When an original jams in a printer's document feeder, the user lifts off a cover by hand to reach it; in use that cover is also the ceiling of the paper run. Take the paper's middle, the feeder's left face and the top of the feeder's body as datum. The body's top spans -284 to +201 about the middle, and an input tray, 24 high, begins 240.5 from the left face. Originals go in from that tray under the cover's right edge, through an opening that spans -219 to +149 and reaches 18.7 below the body's top. A window in the body spans -175 to +160 and 73 to 187 from the left. Sheets up to 297 wide cross it toward the left face, 25 below the body's top. Steel flanges lie 2.5 below that top, bared by 15 mm holes at -248 and +178.5, 112 from the left. There is no load but a hand's. 12,000 a year.

The lid must come off without tools and return to the same place, so two magnets hold it. They are 10 mm across, glued into bosses that pass through the body's holes and rest on the steel flanges, and the bosses also locate the lid.

It is a black PC-ABS V0 moulding, 464 x 237.5 mm and 24 mm high, level with the tray beside it, with a 2.5 mm wall. The corners at the left are rounded to 23 mm.

Seven ribs at 45 mm spacing reach down through the window to 22 mm below the body's top. That leaves 3 mm above the sheet, enough to pass and too little to fold over. Ribs touch the paper less than a closed ceiling. Their roots are 1.5 mm thick, 60% of the wall they stand on, as is usual; at 2.4 mm, or 96%, they would show as sink marks on the lid's top. The ribs are 43.5 mm deep, so the bosses' draft of 0.6° would leave only 0.6 mm at the lower edge. They have 0.25° instead, which leaves 1.1 mm, and the mould is polished there so that they still let go. Their lower edges slope up toward the incoming sheet, so a curled edge is led under and not caught. The top has a recess of 100 x 22 mm, 14 mm deep, with a shallow groove beside it. The recess is no grip, as its walls open upward by 1°. The fingers hook under the lid's right wall instead, through the opening for the originals, and tip the lid off its magnets.

CAD program (CadQuery, mm):

```python
"""Feeder lid, drawn in its place in the printer.

The paper's middle is at x = -325, the feeder's left face at y = 0 and the top of the feeder's body at z = 1174.
"""

import cadquery as cq

WALL = 2.5
DRAFT = 1
DEEP_DRAFT = 0.6
RIB_DRAFT = 0.25  # the mould is polished there
SHEET = 1.5
BACK = -611
SEAM = 1
SPAN = 425
MAGNET_D, MAGNET_H = 10, 3
FEEDER_X = (BACK, -122)
FEEDER_Z = (1064.5, 1174, 1198)
LID_X = (-588, -124)
LID_Y = 240
LATCH = ((-406, -306), (184, 204, 226))
FEEDER_PLATE = -563
FEEDER_PAPER_X = -325
LID_RIB_Y = (86, 184)
LID_RIB_Z = 1152
FEEDER_BODY_SCREWS = [(FEEDER_PLATE - 10 + k * (SPAN + SHEET), y) for k in (0, 1) for y in (55, 170)]
LID_MAGNETS = [(x, 112) for x, y in FEEDER_BODY_SCREWS[::2]]


def grown(span, by):
    return span[0] - by, span[1] + by


def drafted(x, y, z, r, corners=None, draft=DRAFT):
    """A rectangle with rounded corners that narrows from z[0] to z[1]."""
    face = cq.Sketch().rect(x[1] - x[0], y[1] - y[0]).vertices(corners).fillet(r)
    return (
        cq.Workplane("XY", origin=(sum(x) / 2, sum(y) / 2, z[0]))
        .placeSketch(face)
        .extrude(z[1] - z[0], taper=draft)
    )


FEEDER_SIDE_Z = (FEEDER_Z[0], FEEDER_Z[1] - WALL)

lid_y = (2, LID_Y - SEAM / 2)
ceiling = FEEDER_Z[2] - WALL
x, (y0, y1, y2) = LATCH
latch_z = (FEEDER_Z[2] + 1, FEEDER_Z[2] - 14)

# Outer form, with the recess in its top and the shallow groove beside it
lid = drafted(LID_X, lid_y, FEEDER_Z[1:], 23, "<Y").faces(">Z").edges().fillet(2)
recess = drafted(x, (y1, y2), latch_z, 4)
seam_z = (FEEDER_Z[2] - 0.8, FEEDER_Z[2] + 1)
seam = drafted(x, (y0, y2 - 5), seam_z, 4, draft=0).cut(
    drafted(grown(x, -1.5), (y0 + 1.5, y2), seam_z, 3, draft=0)
)

# Room inside, leaving a wall around the recess
recess_wall = (
    drafted(grown(x, WALL), grown((y1, y2), WALL), (latch_z[0], latch_z[1] - WALL), 4 + WALL)
    .faces("<Z")
    .edges()
    .fillet(WALL)
)
room = drafted(
    grown(LID_X, -WALL), grown(lid_y, -WALL), (FEEDER_Z[1], ceiling), 23 - WALL, "<Y"
).cut(recess_wall)

lid = lid.cut(recess).cut(seam).cut(room)

# Paper ribs, with roots thin enough not to sink the lid's top
ribs = (
    cq.Workplane("XY", origin=(FEEDER_PAPER_X, sum(LID_RIB_Y) / 2, ceiling))
    .rarray(45, 1, 7, 1)
    .rect(0.6 * WALL, LID_RIB_Y[1] - LID_RIB_Y[0])
    .extrude(LID_RIB_Z - ceiling, taper=RIB_DRAFT)
)
slope = (  # cut from the ribs, so that their lower edges rise toward the incoming sheet
    cq.Workplane("YZ", origin=(FEEDER_X[0], 0, 0))
    .polyline([(150, LID_RIB_Z), (190, LID_RIB_Z), (190, LID_RIB_Z + 10)])
    .close()
    .extrude(FEEDER_X[1] - FEEDER_X[0])
)
lid = lid.union(ribs.cut(slope))

# Magnet bosses, reaching the steel on which their magnets hold
steel = FEEDER_SIDE_Z[1]
magnets = cq.Workplane("XY", origin=(0, 0, steel)).pushPoints(LID_MAGNETS)
bosses = magnets.circle((MAGNET_D + 3) / 2).extrude(ceiling - steel, taper=-DEEP_DRAFT)
bores = magnets.circle((MAGNET_D - 1) / 2).extrude(ceiling - steel, taper=DEEP_DRAFT)
seats = magnets.circle((MAGNET_D + 0.1) / 2).extrude(MAGNET_H)

result = lid.union(bosses).cut(bores).cut(seats)
```
